Upper half of a sealed float, 50,000 a year. The float rights a pool cleaner that climbs a wall, in chlorinated water to 2.5 m deep and in full sun.

Measure from the float's hinge, with z along the float. The lower half is finished and made of ASA. Its joint face is at z = 61 and is 55.1 mm across outside. A ridge 0.4 mm high runs round that face at a radius of 26.8 mm. Inside it a lip stands 1.8 mm high, with an outer radius of 25.95 mm. The lower half's skin is 54 mm across just below its rim.

This half must add at least 50 g of net lift and stay watertight for years. When the float folds down, this half comes to rest on a plastic strap 17 mm wide, so leave no edge there that could catch.

Lift and a lasting seal decide this piece. I mould it in ASA, the lower half's material, so that the two can be welded ultrasonically. The ridge on the lower half melts and makes the seam.

The cap is half an egg, 54 mm across and 48 mm high. It displaces 73 ml, and its 2 mm wall weighs about 14 g, so it lifts nearly 60 g. At 2.5 m the water presses with 0.25 bar. That stresses the wall to less than 0.4 MPa (0.025 × 27 ÷ 2).

A recess of 26 mm radius, 2 mm deep, fits over the lip with 0.05 mm to spare. The lip centres the cap and keeps melt out of the inside. A band stands 0.6 mm proud just above the seam and gives the welding tool a ledge to press on. The rest is smooth, so it lies on the strap without catching.

The model, in CadQuery:

```python
"""Float cap. The float's upper shell, welded to the lower at the girth."""

import cadquery as cq

FLOAT_R = 27
FLOAT_GIRTH_Z = 61
FLOAT_TOP_Z = 109
FLOAT_WALL = 2
GIRTH_BAND_R, GIRTH_BAND = 27.6, 2  # on each shell


def turned(corners):
    """A solid of revolution about z from corners (r, z)."""
    return cq.Workplane("XZ").polyline(corners).close().revolve(360, (0, 0, 0), (0, 1, 0))


def float_dome(tip, wall):
    """Half an egg from the girth to a tip; with a wall, the room inside it."""
    radius = FLOAT_R - wall
    height = tip - FLOAT_GIRTH_Z - wall
    return (
        cq.Workplane("XZ")
        .moveTo(0, FLOAT_GIRTH_Z)
        .lineTo(radius, FLOAT_GIRTH_Z)
        .ellipseArc(radius, height, 0, 90)
        .close()
        .revolve(360, (0, 0, 0), (0, 1, 0))
    )


def girth_band(way):
    """The band on one shell, on which the welder's horn or nest bears."""
    edge = FLOAT_GIRTH_Z + way * GIRTH_BAND
    return turned([(0, FLOAT_GIRTH_Z), (GIRTH_BAND_R - 0.05, FLOAT_GIRTH_Z), (GIRTH_BAND_R, edge), (0, edge)])


step = FLOAT_R - FLOAT_WALL + 1
result = (
    float_dome(FLOAT_TOP_Z, 0)
    .union(girth_band(1))
    .cut(float_dome(FLOAT_TOP_Z, FLOAT_WALL))
    .cut(turned([(0, FLOAT_GIRTH_Z), (step, FLOAT_GIRTH_Z), (step - 0.05, FLOAT_GIRTH_Z + 2), (0, FLOAT_GIRTH_Z + 2)]))
)
```
